- Job: keeps a satellite switched off on the ground. While it is in its jack, a contact is held open; pulled out before launch, it lets the contact close.
- Datum: outer face of the top panel, which has a 4 mm hole over the jack.
- Jack: its mouth is 2.1 mm below the datum. The bore is 2.55 mm in diameter and ends 12.6 mm below the datum. A contact spring presses in from the side, 9 mm below the datum.
- It must stay in during handling, yet pull out by hand without a tool.
- It must be impossible to load the satellite with the pin in place. The rail ends stand 7.2 mm above the datum.
- It must not bridge any contact.
- One a year.

Acetal insulates, so the pin cannot bridge the contact that it holds open, and it slides easily past the spring. One piece is turned from bar.

The shank is 2.5 mm in diameter for the 2.55 mm bore, and 12 mm long, which stops 0.6 mm short of the bore's end. The head therefore seats on the panel and sets the depth.

A neck of 2 mm diameter runs from 2 to 4 mm from the tip, which is 8 to 10 mm below the panel's face. The contact spring drops into it and holds the pin until someone pulls.

The head is 6 mm in diameter, wider than the panel's hole, and 10 mm long. It stands 2.8 mm past the rail ends, so the satellite cannot go home in its dispenser until the pin is out. Both ends have a 0.5 mm chamfer. The tip and neck are turned first, while the bar is still stiff.

CAD program (build123d, mm):

```python
"""Safety pin."""

from functools import cache
from build123d import *

LEAD_IN = 0.3
SAFETY_D, SAFETY_L, SAFETY_HEAD, SAFETY_NECK = 2.5, 12, (6, 10), (2, 2, 4)  # the neck that the jack's spring drops into: diameter, and its ends from the tip


def revolved(profile, bore=0):
    """The half section of a turned piece along Z from its outline, (radius, z) with z rising."""
    with BuildSketch(Plane.XZ) as half:
        Polygon((bore / 2, profile[0][1]), *profile, (bore / 2, profile[-1][1]), align=None)
    return half.sketch


def steps(*lands, lead=LEAD_IN):
    """The outline of a stepped shaft from (diameter, from, to), with a lead-in at both ends."""
    points = [(d / 2, z) for d, *ends in lands for z in ends]
    (r0, z0), (r1, z1) = points[0], points[-1]
    return [(r0 - lead, z0), (r0, z0 + lead), *points[1:-1], (r1, z1 - lead), (r1 - lead, z1)]


SAFETY_OUTLINE = steps((SAFETY_D, -SAFETY_L, 0), (SAFETY_HEAD[0], 0, SAFETY_HEAD[1]), lead=0.5)
SAFETY_GROOVE = [z - SAFETY_L for z in SAFETY_NECK[1:]]


@cache
def make_safety_pin():
    """Remove before flight: it holds the jack's contact open, and so the whole bus off."""
    with BuildPart() as pin:
        revolve(revolved(SAFETY_OUTLINE), Axis.Z)
        revolve(revolved([(SAFETY_D, z) for z in SAFETY_GROOVE], SAFETY_NECK[0]), Axis.Z, mode=Mode.SUBTRACT)
    return pin.part


result = make_safety_pin()
```
